Operators watch a cell being sealed under vacuum through a window in the lid, which they lift by hand. This is the lid's top plate. The datum is the middle of its front edge.

- It lies on four walls 15 thick, 370 × 310 mm outside. M6 threads in them sit 7.5 in from the edges: at the sides 35, 115, 195 and 275 back, at front and rear x ±45 and ±135. Some screws have a 0.7 washer.
- The toughened pane, 230 × 214 × 8, is centred 129 back. It rests on a 2 mm rubber gasket, to be squeezed to 1.6, and needs 1.5 play round it.
- A frame, 258 × 242, lies flat on the plate round the pane. Its M4 screws reach 6 deep at x ±123 (54, 129 and 204 back) and x 0 and ±80 (14 and 244 back).
- At −95 kPa the air presses on 340 × 280 with 9 kN. No leaks; anaerobic flange sealant closes the joint between plate and walls.
- 100 a year.

With its window, rebate and holes cut, the plate holds about 830,000 mm³. That is 2.2 kg in 6061 against 6.5 in steel, and it is lifted every time. So it is milled from aluminium plate and black anodised. Between anodised faces the anaerobic sealant may stay wet, so they are wiped with its activator first.

- The window is 216 × 200, which leaves a ledge 7 mm wide under the pane. The pane's load, 0.095 × 216 × 200 = 4.1 kN, lies on about 5,600 mm² of gasket, or 0.7 MPa.
- A rebate of 233 × 217 keeps the gasket in place. It is 1.6 deep, so the pane's underside is level with the plate's upper face once the gasket is squeezed.
- The thickness is 12 because the frame's M4 holes are drilled about 10.2 deep. In a 10 mm plate they would break through into the vacuum.
- The M6 heads are sunk 7 mm. Even with a washer they stay below the surface, which matters at the front, where the frame partly covers two of them.

The stress round the window is still to be tested under vacuum.

CAD program (FreeCAD, mm):

```python
"""Lid top."""

from math import radians, tan

import FreeCAD as App
import Part
from FreeCAD import Vector

DOWN = Vector(0, 0, -1)
SIDES = (1, -1)  # right, left
PITCH = {3: 0.5, 4: 0.7, 5: 0.8, 6: 1, 8: 1.25}
CLEARANCE = {3: 3.4, 4: 4.5, 5: 5.5, 6: 6.6, 8: 9}
COUNTERBORE = {3: 6.5, 4: 8, 5: 10, 6: 11, 8: 15}
DRILL_POINT = 140
WIDTH = 370
DEPTH = 310
WALL = 15
EDGE = 0.5
HALF = WIDTH / 2
PLATE_SINK = 7
SIDE_SCREW_Y, END_SCREW_X = (35, 115, 195, 275), (-135, -45, 45, 135)
PLATE_SCREWS = [(s * (HALF - WALL / 2), y) for s in SIDES for y in SIDE_SCREW_Y]
PLATE_SCREWS += [(x, y) for y in (WALL / 2, DEPTH - WALL / 2) for x in END_SCREW_X]
LID_TOP_T = 12
WINDOW_W, WINDOW_D, WINDOW_Y, WINDOW_R = 216, 200, 129, 5
PANE_LAP = 7
PANE_PLAY = 1.5
GASKET_SQUEEZED = 1.6
REBATE = WINDOW_W + 2 * (PANE_LAP + PANE_PLAY), WINDOW_D + 2 * (PANE_LAP + PANE_PLAY), WINDOW_R + PANE_PLAY
FRAME_SCREWS = [(s * (WINDOW_W / 2 + 15), y) for s in SIDES for y in (-75, 0, 75)]
FRAME_SCREWS += [(x, s * (WINDOW_D / 2 + 15)) for s in SIDES for x in (-80, 0, 80)]


def holes(points, way, d, depth):
    return [Part.makeCylinder(d / 2, depth, at, way) for at in points]


def cones(points, way, d, end_d, depth):
    return [Part.makeCone(d / 2, end_d / 2, depth, at, way) for at in points]


def drilled(points, way, d, depth, angle=DRILL_POINT):
    """Blind holes that end in the drill's point."""
    ends = [at + way * depth for at in points]
    return holes(points, way, d, depth) + cones(ends, way, d, 0, d / 2 / tan(radians(angle / 2)))


def tapped(points, way, d, depth):
    """Blind threads, drilled three pitches deeper."""
    return holes(points, way, d, depth) + drilled(points, way, round(d - PITCH[d], 1), depth + 3 * PITCH[d])


def counterbored(points, way, d, thickness, sink):
    return holes(points, way, CLEARANCE[d], thickness) + holes(points, way, COUNTERBORE[d], sink)


def pad(at, w, h, r, length):
    """A rounded rectangle, centred on a point and extruded upwards."""
    box = Part.makeBox(w, h, length, at - Vector(w / 2, h / 2, 0))
    return box.makeFillet(r, [e for e in box.Edges if e.BoundBox.ZLength > length / 2])


plate = Part.makeBox(WIDTH, DEPTH, LID_TOP_T, Vector(-HALF, 0, 0))
plate = plate.makeChamfer(EDGE, plate.Edges)
plate = plate.cut(pad(Vector(0, WINDOW_Y, 0), WINDOW_W, WINDOW_D, WINDOW_R, LID_TOP_T))
plate = plate.cut(pad(Vector(0, WINDOW_Y, LID_TOP_T - GASKET_SQUEEZED), *REBATE, GASKET_SQUEEZED))
plate = plate.cut(counterbored([Vector(x, y, LID_TOP_T) for x, y in PLATE_SCREWS], DOWN, 6, LID_TOP_T, PLATE_SINK))
plate = plate.cut(tapped([Vector(x, WINDOW_Y + y, LID_TOP_T) for x, y in FRAME_SCREWS], DOWN, 4, 7.5))

result = plate.removeSplitter()
Part.show(result)
```
